- Holds ten 50 mL conical tubes (30 mm diameter, 115 mm high) upright in a sampler's spill tray. Liquid levels should be visible from the front.
- Datum: the tray recess's floor, under the first tube's centre.
- A probe visits the tubes on one line at 42 mm pitch. It stops 27 mm above the floor, just over the inside of the tube's tip.
- Tray: a recess 33.6 mm wide, 4 mm deep, from 18 to 360 mm along the line. Two pegs rise from it, centred at 44.5 and 333.5 mm, each 27.4 x 44.6 mm at the foot and 19 mm high, with corners R8 and sides leaning 1.4 degrees. From 392 mm along the line, the tray's rim rises to 23.4 mm above the recess floor.
- Racks stand 30 mm in front of the line.
- Load: 0.65 kg of full tubes, and sideways knocks by hand. It must lift off without tools.
- Acid spills must drain away. 1,000 a year.

Acid, ten equal pockets and 1,000 a year point to moulded polypropylene, parted at the deck.

Each pocket is 62 mm high with a 32.2 mm bore, which widens upward for draft. A slit about 6 to 7 mm wide faces the front and shows the level. A web, 3 mm thick at its foot, joins the pockets into one stiff row. The tube's cone hangs in a 14 mm hole in the deck, whose top is 28.4 mm above the recess floor, so the tip lies below the probe's stop.

A tall, light row is easily knocked over. The plinth therefore has a socket for each peg, with 0.3 mm of play on each long side and the same 1.4 degree lean. A straight lift frees it, but a push tilts it about 3 degrees at most before it jams on the pegs. Lead-ins at the sockets' mouths help it down.

Six pairs of gaps in the plinth, 24 x 10 mm, let spills run out, but only down to the level of the tray's floor: about 35 mL stays in the recess. After a spill, lift the holder off with gloves on and empty the tray.

The second and ninth tubes' holes open into the sockets, which these gaps don't reach, so acid spilt there could only seep out under the foot. Each socket therefore has a gap of its own, 10 mm wide and 10 mm high, at the foot of its outer end wall. The long sides, which jam on the pegs, stay whole.

The model, in FreeCAD:

```python
"""Standards holder. The brief's datum is at (-54, 131, 22.6); the line of tubes runs toward -y, the front is -x, and z is up."""

import math
import FreeCAD as App
import Part
from FreeCAD import Vector

WALL = 3
DRAFT = 0.6  # degrees
SLOPE = math.tan(math.radians(DRAFT))
RIB = 1.8
TRAY_FLOOR, TRAY_DIP = 26.6, 4  # top of the floor; depth of its recesses
POCKETS, POCKET_PITCH, POCKET_X, POCKET_Y = 10, 42, -54, 131
POCKET_D, POCKET_BORE = 38.2, 32.2  # takes a 50 mL conical tube of 30
POCKET_FLOOR, POCKET_TOP, POCKET_SLIT = 51, 113, 6
PLINTH = (POCKET_X - 16, POCKET_X + 16, -228, 112, 6)
PLINTH_WALL, PLINTH_DRAIN = 2, (24, 10)  # gaps let spills out: width, height
SOCKET_DRAIN = (10, 10)  # the gap in each socket's outer end wall: width, height
SOCKET_LENGTH = 47
PEG_SLOPE = 0.025
PEG_LEAD_IN = 0.8


def grown(rect, by):
    """A rounded rectangle (u0, u1, v0, v1, r), offset outward."""
    u0, u1, v0, v1, r = rect
    return (u0 - by, u1 + by, v0 - by, v1 + by, max(r + by, 0.5) if r else 0)


def about(u, v, wide, high, r=0):
    return (u - wide / 2, u + wide / 2, v - high / 2, v + high / 2, r)


def shape(rect, z):
    """The wire of a rounded rectangle at a height."""
    u0, u1, v0, v1, r = rect
    if not r:
        return Part.makePolygon([Vector(u0, v0, z), Vector(u1, v0, z), Vector(u1, v1, z), Vector(u0, v1, z), Vector(u0, v0, z)])
    up = Vector(0, 0, 1)
    return Part.Wire([
        Part.makeLine(Vector(u0 + r, v0, z), Vector(u1 - r, v0, z)),
        Part.makeCircle(r, Vector(u1 - r, v0 + r, z), up, 270, 360),
        Part.makeLine(Vector(u1, v0 + r, z), Vector(u1, v1 - r, z)),
        Part.makeCircle(r, Vector(u1 - r, v1 - r, z), up, 0, 90),
        Part.makeLine(Vector(u1 - r, v1, z), Vector(u0 + r, v1, z)),
        Part.makeCircle(r, Vector(u0 + r, v1 - r, z), up, 90, 180),
        Part.makeLine(Vector(u0, v1 - r, z), Vector(u0, v0 + r, z)),
        Part.makeCircle(r, Vector(u0 + r, v0 + r, z), up, 180, 270),
    ])


def prism(rect, start, end):
    """A rounded rectangle, extruded between two heights."""
    return Part.Face(shape(rect, start)).extrude(Vector(0, 0, end - start))


def drafted(rect, start, end, slope=SLOPE):
    """A rounded rectangle that narrows on its way from start to end."""
    far = grown(rect, -abs(end - start) * slope)
    return Part.makeLoft([shape(rect, start), shape(far, end)], True, True)


PLINTH_ROOM = grown(PLINTH, -PLINTH_WALL)


def plinth_sockets():
    x0, x1, y0, y1, r = PLINTH_ROOM
    return [(x0, x1, y0, y0 + SOCKET_LENGTH, r), (x0, x1, y1 - SOCKET_LENGTH, y1, r)]


def pocket_places():
    return [(POCKET_X, POCKET_Y - k * POCKET_PITCH) for k in range(POCKETS)]


def make_standards_holder():
    foot, deck, tall = TRAY_FLOOR - TRAY_DIP, POCKET_FLOOR - WALL, POCKET_TOP - POCKET_FLOOR
    first, last = pocket_places()[0][1], pocket_places()[-1][1]
    holder = prism((POCKET_X - 20, POCKET_X + 20, last - 20, first + 20, 19.8), deck, POCKET_FLOOR)
    holder = holder.fuse(drafted(grown(PLINTH, 0.3), deck, foot)).removeSplitter()
    x0, x1, y0, y1, _ = PLINTH_ROOM
    holder = holder.cut(drafted((x0, x1, y0 + SOCKET_LENGTH + RIB, y1 - SOCKET_LENGTH - RIB, 1), foot, deck))
    for socket in plinth_sockets():
        holder = holder.cut(drafted(socket, foot, deck, PEG_SLOPE))
        holder = holder.cut(drafted(grown(socket, PEG_LEAD_IN), foot, foot + 2 * PEG_LEAD_IN, 0.6))
    for x, y in pocket_places()[2:-2]:
        holder = holder.cut(drafted(about(x, y, POCKET_D, PLINTH_DRAIN[0]), foot, foot + PLINTH_DRAIN[1], 0.05))
    for y in PLINTH[2:4]:  # the second and ninth tubes' holes drain here
        holder = holder.cut(drafted(about(POCKET_X, y, SOCKET_DRAIN[0], 4 * PLINTH_WALL), foot, foot + SOCKET_DRAIN[1], 0.05))
    holder = holder.fuse(drafted((POCKET_X - 1.5, POCKET_X + 1.5, last, first, 0), POCKET_FLOOR, POCKET_TOP))
    for x, y in pocket_places():
        holder = holder.fuse(Part.makeCone(POCKET_D / 2, POCKET_D / 2 - tall * SLOPE, tall, Vector(x, y, POCKET_FLOOR)))
    holder = holder.removeSplitter()
    for x, y in pocket_places():
        holder = holder.cut(Part.makeCone(POCKET_BORE / 2, POCKET_BORE / 2 + tall * SLOPE, tall, Vector(x, y, POCKET_FLOOR)))
        holder = holder.cut(drafted((x - POCKET_D, x, y - POCKET_SLIT / 2 - 0.6, y + POCKET_SLIT / 2 + 0.6, 0), POCKET_TOP + 1, POCKET_FLOOR))
        holder = holder.cut(Part.makeCylinder(7, WALL, Vector(x, y, deck)))  # the tube's cone stands in this hole
    return holder.removeSplitter()


result = make_standards_holder()
Part.show(result)
```
